Four probe sockets have to be mounted on the back of an earthed steel instrument case without touching it, because their metal shells belong to an isolated measuring circuit. Design the carrier.

Origin: the middle of the case's window, which is 92 wide and 26 high. The carrier lies on the outside of the wall. M3 nuts are fixed in the wall at (±22, ±19). The sockets have M10 x 0.75 threads, 14 mm flanges outside and nuts 16 across flats inside, which lie within the window. They sit in a row at 22 pitch, centred. Metal of the sockets must keep 3.5 from the steel.

Users push plugs on with about 40 N. Mains is in the same case, so the material must not feed a flame. Make 600 a year.

It has to insulate, resist flame and survive a push on a plug. Flame-retardant polycarbonate does all three, and a 2 mm sheet cut on a CNC router needs no tool of its own, though its edges must be deburred. It isn't cut by laser, which chars polycarbonate of this thickness: char conducts, and would lie in the sockets' holes.

The panel is 100 x 48 with 3 mm corners. It overlaps the window by 4 at the ends and 11 above and below, where the four screws go through 3.4 holes.

The sockets' holes are 10.3, at x = ±11 and ±33. A nut measures 18.5 over its corners, so with all holes centred it stays 13 - 9.2 = 3.8 from the window's edge. Their play could take 0.35 of that, so the panel is centred before its screws are tightened.

A push from outside presses the panel onto the wall, across a 26 mm span. Taking a strip one pitch wide less its hole, 11.7 mm, 40 N gives 260 N mm over 7.8 mm³, or 33 MPa. Polycarbonate yields at about 60 MPa.

The model, in CadQuery:

```python
"""Input panel. It insulates the probes' sockets from each other and from the chassis: their shells belong to the isolated circuit."""

import cadquery as cq

SHEET = 2
CLEAR = {2.2: 2.6, 2.9: 3.3, 3: 3.4, 4: 4.5, 4.2: 4.6, 6: 6.6}  # screw: clearance hole
SOCKET_THREAD = 10
INPUT_XS = (15, 37, 59, 81)
INPUT_Z = 125
INPUT_PANEL = (100, 48)
INPUT_SCREW_PITCH = (44, 38)

INPUT_AT = (sum(INPUT_XS) / len(INPUT_XS), INPUT_Z)

panel = (
    cq.Workplane("XY")
    .box(*INPUT_PANEL, SHEET, centered=(True, True, False))
    .edges("|Z")
    .fillet(3)
    .faces(">Z")
    .workplane(origin=(0, 0, 0))
    .pushPoints([(x - INPUT_AT[0], 0) for x in INPUT_XS])
    .hole(SOCKET_THREAD + 0.3)
    .faces(">Z")
    .workplane(origin=(0, 0, 0))
    .rarray(*INPUT_SCREW_PITCH, 2, 2)
    .hole(CLEAR[3])
)

result = panel
```
